In a small quadcopter frame this plate closes the upper side of the joint that clamps four arms, and runs aft as the floor of the tail. From the frame's centre, x forward: the arms are 16 mm wide and lie on the diagonals; M3 clamp screws stand at the centre and 38 mm out on each diagonal, and end in broaching nuts that need 4.25 mm holes; 6 mm posts with M3 screws stand on it at (-29.5, ±13) and (-77.5, ±10). Boards use 30.5 mm (M3) and 20 mm (M2) squares about the centre, and a transmitter uses 20 and 25.5 mm squares (M2) about x = -51.2. Other posts pass at (31, ±14.25), and a 12 mm round holder at (31, 0). Each arm presses up with 41 N, 43.8 mm from the centre. It must not conduct; 1,000 a year.

Everything here is holes in one plane, so the plate is drilled and routed from 3 mm phenolic laminate, which insulates the boards above it.

Four lobes follow the arms out to 43.8 mm. The 41 N at a lobe's edge acts 5.8 mm beyond the clamp hole, where 16 - 4.25 mm of width remains: 238 N mm over 17.6 mm³ is about 14 MPa, far below the laminate's 130 MPa. Between the front lobes the plate stops at x = 20.5, 4.5 mm short of the round holder, and its lobes clear the front posts by 0.8 mm.

The nut holes stay sharp-edged, because the nuts' knurls cut their own grooves. Post holes are 3.4 mm with a small chamfer on the arm side, where the heads sit. Transmitter holes are 2.6 mm. The two patterns nearly touch and leave webs of 1.3 mm, a delicate spot. The tail posts' holes leave as little to the slanted edges, and only 1.0 mm at their chamfers, which is the plate's thinnest wall. Windows lighten the tail between the holes.

The part in build123d (millimetres):

```python
"""Inner plate, drawn upside down: the arms lie against the face at z = 3, the posts and boards are on the side of z = 0.

The origin is the frame's centre, and x runs forward.
"""

import math
from build123d import *

ARM_ANGLES = (45, 135, 225, 315)
PLATE_T = 3
REAR_POST = (-29.5, 13)
TAIL_POST = (-77.5, 10)
CLAMP_X = 38  # arm screw, from the centre
M3_CLEAR = 3.4
M3_CLOSE = 3.1  # for other pieces; no hole in this plate uses it
M2_CLEAR = 2.2
PRESS_HOLE = 4.25  # left sharp, as the nut asks: its pilot leads it in and its knurl cuts its own grooves
LEAD_IN = 0.3  # chamfer of the post holes
M3_MOUTH, CLOSE_MOUTH, M2_MOUTH = (hole + 2 * LEAD_IN for hole in (M3_CLEAR, M3_CLOSE, M2_CLEAR))
STACK_LARGE = 30.5
STACK_SMALL = 20
STACK_SMALL_HOLE = 2.4
VTX_X, VTX_PATTERNS, VTX_HOLE = -51.2, (20, 25.5), 2.6  # 20 x 20 and 25.5 x 25.5 video transmitter, M2 in ISO 273 coarse holes
EDGE_R = 1
CORNER_R = 1.5
TIGHT_R = 1.1  # the sharpest inside corners, rounded for a 2 mm cutter
ARM_W = 16
HUB_FLAT = 20.5  # half of the square that the four roots form
LOBE, LOBE_CLIP = 33, 4
ARM_EDGE = ARM_W / math.sqrt(2)  # an arm's edge runs along y = x + ARM_EDGE
TAIL_X, TAIL_HALF, TAIL_CLIP = -81.3, 19.8, 9.3
TAIL_NOTCH = 4.6
TAIL_STEP_X, TAIL_STEP = -40, 2.5
REAR_WINDOW = [(-54.5, 0, 2), (-62.7, 8, 2), (-71.2, 3, CORNER_R)]
SIDE_WINDOW = [(-51, 4.6, CORNER_R), (-45, 11, TIGHT_R), (-51.3, 10.1, 8), (-56, 10.4, TIGHT_R)]
LEAD_WINDOW = [(-46.6, 0, 2), (-35, 11.3, CORNER_R), (-25.5, 4, CORNER_R)]


def pairs(*points):
    """Each point on the right-hand side, then on the left."""
    return [(x, side * y) for x, y in points for side in (1, -1)]


def square(pitch, x=0):
    return pairs((x + pitch / 2, pitch / 2), (x - pitch / 2, pitch / 2))


def polar(radius, angle):
    return radius * math.cos(math.radians(angle)), radius * math.sin(math.radians(angle))


SHORT_POSTS = pairs(REAR_POST, TAIL_POST)
CLAMP_HOLES = [(0, 0), *(polar(CLAMP_X, angle) for angle in ARM_ANGLES)]
VTX_HOLES = [hole for pitch in VTX_PATTERNS for hole in square(pitch, VTX_X)]


def flipped(corners):
    return [(x, -y, r) for x, y, r in corners]


def both_sides(half):
    """The corners of a shape that is symmetric about the x axis, from those of one half."""
    return half + flipped([corner for corner in reversed(half) if corner[1]])


def rounded(corners):
    """A face through corners (x, y, radius)."""
    with BuildSketch() as face:
        Polygon(*[(x, y) for x, y, _ in corners], align=None)
        for x, y, radius in corners:
            fillet(face.vertices().sort_by_distance((x, y, 0))[0], radius)
    return face.sketch


def facing(points, z):
    """Places for holes that are entered from the face at height z of a piece that lies on z = 0."""
    return [Location((x, y, z), (0 if z else 180, 0, 0)) for x, y in points]


def notch(x, y, depth):
    """A right-angled notch in an edge that runs aft."""
    return [(x + depth, y, EDGE_R), (x, y - depth, CORNER_R), (x - depth, y, EDGE_R)]


def lobe(end):
    """From the waist round the lobe over a front (1) or rear (-1) arm."""
    return [
        (end * (HUB_FLAT - ARM_EDGE), HUB_FLAT, CORNER_R),
        (end * (LOBE - ARM_EDGE), LOBE, CORNER_R),
        (end * (LOBE - LOBE_CLIP), LOBE, CORNER_R),
        (end * LOBE, LOBE - LOBE_CLIP, CORNER_R),
    ]


def crotch(end):
    """From a lobe in to the flat between the two front (1) or rear (-1) arms."""
    return [(end * LOBE, LOBE - ARM_EDGE, CORNER_R), (end * HUB_FLAT, HUB_FLAT - ARM_EDGE, CORNER_R)]


tail = [
    (-LOBE, TAIL_HALF + TAIL_STEP, CORNER_R),
    (TAIL_STEP_X + TAIL_STEP, TAIL_HALF + TAIL_STEP, EDGE_R),
    (TAIL_STEP_X, TAIL_HALF, CORNER_R),
    *notch(VTX_X, TAIL_HALF, TAIL_NOTCH),
    (TAIL_X + TAIL_CLIP, TAIL_HALF, EDGE_R),
    (TAIL_X, TAIL_HALF - TAIL_CLIP, EDGE_R),
]
outline = rounded(both_sides(crotch(1)[::-1] + lobe(1)[::-1] + lobe(-1) + tail))
windows = [rounded(corners) for corners in (both_sides(REAR_WINDOW), both_sides(LEAD_WINDOW), SIDE_WINDOW, flipped(SIDE_WINDOW))]
with BuildPart() as plate:
    with BuildSketch():
        add(outline)
        add(windows, mode=Mode.SUBTRACT)
    extrude(amount=PLATE_T)
    with Locations(*facing(SHORT_POSTS, PLATE_T)):
        CounterSinkHole(M3_CLEAR / 2, M3_MOUTH / 2, counter_sink_angle=90)
    with Locations(*VTX_HOLES):
        Hole(VTX_HOLE / 2)
    with Locations(*square(STACK_LARGE)):
        Hole(M3_CLEAR / 2)
    with Locations(*square(STACK_SMALL)):
        Hole(STACK_SMALL_HOLE / 2)
    with Locations(*CLAMP_HOLES):  # seats of the press nuts
        Hole(PRESS_HOLE / 2)

result = plate.part
```
